Cables and hoses enter a robot through a box at the rear of its base. A removable hood closes the top and both sides.

Datum: the base's rear face, X rearward, Z from the floor, Y from the middle; mm.

- Length: from the base to the connector plate's outer face at X 245.
- The box's tray and connector plate are 367 wide; the tray's underside is at Z 12.
- Two lips carry the hood, tops at Z 329, centred on X 26 and X 219. Each has M4 threads at Y 0 and ±140.
- A rubber strip on each lip is 4 thick when free; sleeves round the screws stop it at 3.
- Electronics inside have their own sealed housing, so the box only has to shed splashes and spatter.
- Power lines of 400 V and 500 V run inside, so the hood must be earthed. The connector plate carries the earth stud.
- Fitters open it with one small key.
- 1,500 a year.

Top and sides are one U of sheet with two bends, so there are no seams for water to find. The hood carries nothing but itself, and 2 mm mild steel, laser cut, bent and powder coated, is enough.

It is 368 mm wide inside, 0.5 mm clear of the tray at each side, and 244 mm long, which leaves 0.5 mm at the base and at the connector plate. The sides reach down to Z 12, level with the tray's underside, so splashes run off below the floor of the box.

The underside of the top lies at Z 332, where the sleeves stop it and the rubber is squeezed by a quarter. Six 5 mm holes take the M4 screws, all reached from above. The hood is too large for the tumbler, so its cut edges are brushed.

The hood is earthed through one of its screws. With a coat all over, it would not surely be: coat and rubber would part it from the box, and a chafed core could make it live. So a spot 10 mm across is masked before coating, on top, round the middle hole at X 219. The screw there has a toothed washer under its head, 8 mm across, which bites into the bare steel and also locks the screw, so that its thread stays free of threadlocker. The connector plate's designer is asked to keep paint out of that thread in the lip. The bare spot is greased against rust.

CAD program (build123d, mm):

```python
"""Box hood. X runs across the box, Y toward the robot from the middle of the hood's length (X 122.5 in the brief), and Z up from the floor.

The constants count X forward from the robot's first axis, which puts the base's rear face at -375.
"""

import math
from collections import namedtuple
from build123d import *

WAYS = {"+X": (1, 0, 0), "-X": (-1, 0, 0), "+Y": (0, 1, 0), "-Y": (0, -1, 0), "+Z": (0, 0, 1), "-Z": (0, 0, -1)}
PITCH = {3: 0.5, 4: 0.7, 5: 0.8, 6: 1, 8: 1.25, 10: 1.5, 12: 1.75, 16: 2}  # ISO 261
CLEARANCE = {4: 4.5, 5: 5.5, 6: 6.6, 8: 9, 10: 11, 12: 13.5, 16: 17.5}  # ISO 273
Drilled = namedtuple("Drilled", "at way d depth tap tap_depth pitch reamed", defaults=(0, 0, 0, False))
Bent = namedtuple("Bent", "thickness width path holes")  # path: (x, z) of the sheet's middle; holes: (leg, along it, y, diameter or (length, width), tap)


def point(axis, along, u=0, v=0):
    return {"X": (along, u, v), "Y": (u, along, v), "Z": (u, v, along)}[axis]


def turn(p, angle, about=(0, 0)):
    """The point p turned by angle, and then set off from about."""
    c, s = math.cos(math.radians(angle)), math.sin(math.radians(angle))
    return (about[0] + p[0] * c - p[1] * s, about[1] + p[0] * s + p[1] * c, *p[2:])


def oblong(u0, u1, v0, v1, *corner):
    return [(u0, v0, *corner), (u1, v0, *corner), (u1, v1, *corner), (u0, v1, *corner)]


def tapped(at, way, size, length, pitch=None, depth=None):
    pitch = pitch or PITCH[size]
    return Drilled(at, WAYS.get(way, way), round(size - pitch + 0.01, 1), depth or length + 2 * pitch, size, length, pitch)


class Bolts(namedtuple("Bolts", "size length way seat spots")):
    """A set of ISO 4762 screws: their heads bear at seat, and their shanks point along way."""

    def at(self, level):
        return [point(self.way[1], level, *spot) for spot in self.spots]

    def clear(self, depth):
        return [Drilled(p, WAYS[self.way], CLEARANCE[self.size], depth) for p in self.at(self.seat)]

    def tapped(self, face, more=0):
        return [tapped(p, self.way, self.size, self.length - abs(face - self.seat) + 2 * PITCH[self.size] + more) for p in self.at(face)]

    def about(self, centre):
        return self._replace(spots=[turn(spot, 0, centre) for spot in self.spots])


TOWER_BACK = -375
BOX_BACK = -620
BOX_HALF = 184
BOX_FLOOR = 12
BOX_TOP = 334
BOX_LIPS = (TOWER_BACK - 26, BOX_BACK + 26)
HOOD_BOLTS = Bolts(4, 10, "-Z", BOX_TOP, [(x, y) for x in BOX_LIPS for y in (-140, 0, 140)])
HOOD_MIDDLE = (BOX_BACK + TOWER_BACK) / 2
# The middle screw at BOX_LIPS[1] earths the hood: a spot 10 across round its hole is masked on top before coating
BOX_HOOD = Bent(2, TOWER_BACK - BOX_BACK - 1, [(-BOX_HALF - 1, BOX_FLOOR), (-BOX_HALF - 1, BOX_TOP - 1), (BOX_HALF + 1, BOX_TOP - 1), (BOX_HALF + 1, BOX_FLOOR)],
                [(1, BOX_HALF + 1 + y, x - HOOD_MIDDLE, 5) for x, y in HOOD_BOLTS.spots])


def facing(way, at=(0, 0, 0), spin=0):
    """A place whose Z points along way."""
    return Location(Plane(at, (0, 1, 0) if way[1] == "X" else (1, 0, 0), WAYS[way])) * Rot(0, 0, spin)


def outline(points, axis="Z", level=0):
    """A sketch across axis; a point's third number is its corner radius."""
    corners = [Vector(point(axis, level, *p[:2])) for p in points]
    face = Face(Wire.make_polygon(corners))
    for corner, p in zip(corners, points):
        if len(p) > 2:
            face = face.fillet_2d(p[2], [face.vertices().sort_by_distance(corner)[0]])
    return face


def slab(axis, points, start, end, edge=0):
    """An outline extruded along axis, with its two rims rounded by edge."""
    solid = Solid.extrude(outline(points, axis, start), point(axis, end - start))
    rims = [e for e in solid.edges() if abs((e @ 0 - e @ 1).dot(Vector(point(axis, 1)))) < 1e-6]
    return solid.fillet(edge, rims) if edge else solid


def rod(axis, d, start, end, centre=(0, 0)):
    return facing("+" + axis, point(axis, min(start, end), *centre)) * Solid.make_cylinder(d / 2, abs(end - start))


def cut(*solids):
    add(list(solids), mode=Mode.SUBTRACT)


def bent_section(sheet):
    """The edge of a bent sheet, in XZ; the inner radius is one and a half thicknesses."""
    t, path = sheet.thickness, [Vector(p) for p in sheet.path]
    ways = [(b - a).normalized() for a, b in zip(path, path[1:])]
    sides = []
    for side in (1, -1):
        sides.append([])
        for p, a, b in zip(path, [ways[0], *ways], [*ways, ways[-1]]):
            q = p + Vector(-a.Y - b.Y, a.X + b.X) * (side * t / 2 / (1 + a.dot(b)))
            bend = side * a.cross(b).Z
            sides[-1].append((q.X, q.Y, t * (1.5 if bend > 0 else 2.5)) if abs(bend) > 0.01 else (q.X, q.Y))
    return outline(sides[0] + sides[1][::-1], "Y", -sheet.width / 2)


def sheet_places(sheet):
    """For each hole of a bent sheet, a plane in the sheet's middle."""
    path = [Vector(x, 0, z) for x, z in sheet.path]
    ways = [(b - a).normalized() for a, b in zip(path, path[1:])]
    return [Plane(path[leg] + ways[leg] * along + Vector(0, y, 0), ways[leg], ways[leg].cross(Vector(0, 1, 0))) for leg, along, y, *_ in sheet.holes]


def sheet_holes(sheet):
    t = sheet.thickness
    shape = lambda size: slab("Z", oblong(-size[0] / 2, size[0] / 2, -size[1] / 2, size[1] / 2, 4), -t, t) if isinstance(size, tuple) else rod("Z", size, -t, t)
    return [plane * shape(hole[3]) for plane, hole in zip(sheet_places(sheet), sheet.holes)]


sheet = BOX_HOOD

with BuildPart() as part:
    extrude(bent_section(sheet), sheet.width, dir=WAYS["+Y"])
    cut(*sheet_holes(sheet))

result = part.part
```
